A soccer robot on two wheels leans on a skid at each end. The pitch is made of boards with steps of up to 0.5 mm, and the fitter must not have to set any heights.

- Datum: the floor below the frame's end face; x across, y inward, z up.
- The end face is 50 mm wide, with M3 threads at x ±10, z 6.5. The frame's underside is at z 1.7, and its outer edges are chamfered 0.3, which clears the inside of a fold; its side walls lie at x 22 to 25 and run inward.
- Bought glide pads, 0.3 thick and 11 wide, are stuck round the skid's lowest edge. Their undersides must float 0.5 above the floor.
- The part above begins at z 13.
- Load: up to the robot's weight, 4.4 N, while sliding in either direction.
- Two per robot, 600 a year.

The float of 0.5 mm has to come from the part itself, because screws in clearance holes can't set it. So the strip is folded under the frame, and its toe seats against the underside of the side walls. Pushed up until it touches, it is at the right height.

That puts the heel at z 0.8, which leaves 0.5 under a 0.3 pad. The foot reaches 5.6 mm inward from the outer face and rises 5 degrees, so its upper edge arrives at z 1.7. The slope also lets the toe ride up a step when the robot moves the other way, while the rounded heel does so outward.

At 49 mm wide it reaches both side walls. I use 0.5 mm 304 stainless, laser-cut and folded a little past square, with a 0.5 mm inside radius. It needs no tool and no coating. The upright ends at z 10, clear of the part above.

CAD program (CadQuery, mm):

```python
"""Slide. Origin: the middle of its heel."""

from math import cos, radians, sin, tan
import cadquery as cq

CLEAR_M3 = 3.4
SLIDE_W, SLIDE_TOP, SLIDE_T, SLIDE_BEND_R = 49, 10, 0.5, 0.5
SLIDE_FOOT, SLIDE_RAKE = 5.6, 5
SLIDE_SCREW_X, SLIDE_SCREW_Z = 10, 6.5
PAD_T = 0.3
PAD_FLOAT = 0.5
SLIDE_Z0 = PAD_FLOAT + PAD_T

top = SLIDE_TOP - SLIDE_Z0
rake = radians(SLIDE_RAKE)
radius = SLIDE_BEND_R + SLIDE_T
low = radius - radius * tan(radians(45 + SLIDE_RAKE / 2))
toe = low + SLIDE_FOOT * tan(rake)

# Section of the folded strip: down its outer face, back along its inner face
slide = (
    cq.Workplane("YZ")
    .moveTo(0, top)
    .lineTo(0, radius)
    .tangentArcPoint((radius + radius * sin(rake), radius - radius * cos(rake)), relative=False)
    .lineTo(SLIDE_FOOT, toe)
    .lineTo(SLIDE_FOOT - SLIDE_T * sin(rake), toe + SLIDE_T * cos(rake))
    .lineTo(radius + SLIDE_BEND_R * sin(rake), radius - SLIDE_BEND_R * cos(rake))
    .tangentArcPoint((SLIDE_T, radius), relative=False)
    .lineTo(SLIDE_T, top)
    .close()
    .extrude(SLIDE_W / 2, both=True)
    .edges("|Y")
    .fillet(2 * SLIDE_T)
)

screws = (
    cq.Workplane("XZ")
    .pushPoints([(x, SLIDE_SCREW_Z - SLIDE_Z0) for x in (-SLIDE_SCREW_X, SLIDE_SCREW_X)])
    .circle(CLEAR_M3 / 2)
    .extrude(-SLIDE_T)
)

result = slide.cut(screws)
```
